- Fills the space between a wheel bearing and the fork end on a BMX front hub, one per side. It must also keep the hub together when the wheel is off the bike.
- Datum: the bearing's outer face, measured outward.
- Axle: 10 mm, threaded M10 x 1 here.
- Bearing: 10 x 26 x 8 mm. The inner ring stands still with the axle and is about 15 mm across; seal and outer ring turn with the hub shell, whose end is flush at 0.
- Fork end: flat steel, inner face at 14 mm, with a 10.4 mm slot open downwards.
- The outer axle nut clamps the fork end against this part with about 15 kN.
- Rain, mud and jet washing.
- 40,000 a year.

A plain spacer would fill the gap but fall off with the wheel out. I make it a lock nut instead: it is tapped M10 x 1 all through, so it holds the bearing on the axle by itself, and two flats 15 mm apart take a thin spanner.

At the bearing a 14.5 mm nose, 0.6 mm high, touches only the inner ring. A 25 mm flange behind it shields the seal and stays 0.6 mm clear of the turning parts. From there the body tapers to 18 mm at the fork end.

With the flats and the fork's slot taken off, about 110 mm² bears there, so 15 kN presses with some 135 MPa. The nose has 87 mm² and sees up to 173 MPa. 42CrMo4 carries both and keeps its thread when the hub is serviced. The part is turned from bar and tapped, the flats are milled, and it is phosphated.

CAD program (CadQuery, mm):

```python
"""Front collar."""

import cadquery as cq

FRONT_HALF = 50
FRONT_AXLE = (10, 155)
FRONT_BEARING = (10, 26, 8)
FRONT_SEAT = 28
FRONT_FLATS = 15
FLATS_L = 5
FLANGE_END = 2


def turned(*outline):
    """A body of revolution about z from (diameter, z) corners."""
    return (
        cq.Workplane("XZ")
        .polyline([(d / 2, z) for d, z in outline])
        .close()
        .revolve(360, (0, 0), (0, 1))
    )


FRONT_COLLAR_L = FRONT_HALF - FRONT_SEAT - FRONT_BEARING[2]
axle = FRONT_AXLE[0]
nose = 14.5
wide = 25
length = FRONT_COLLAR_L
flats = FRONT_FLATS

body = turned(
    (axle, 0),
    (nose, 0),
    (nose, 0.6),
    (wide, 0.6),
    (wide, FLANGE_END),
    (axle + 8, length - 1.5),
    (axle + 8, length),
    (axle, length),
)

flats_l = min(FLATS_L, length - FLANGE_END)
cutters = (
    cq.Workplane("XY", origin=(0, 0, length - flats_l))
    .pushPoints([(0, side * (flats / 2 + 2)) for side in (1, -1)])
    .box(wide, 4, flats_l, centered=(True, True, False))
)

result = body.cut(cutters)
```
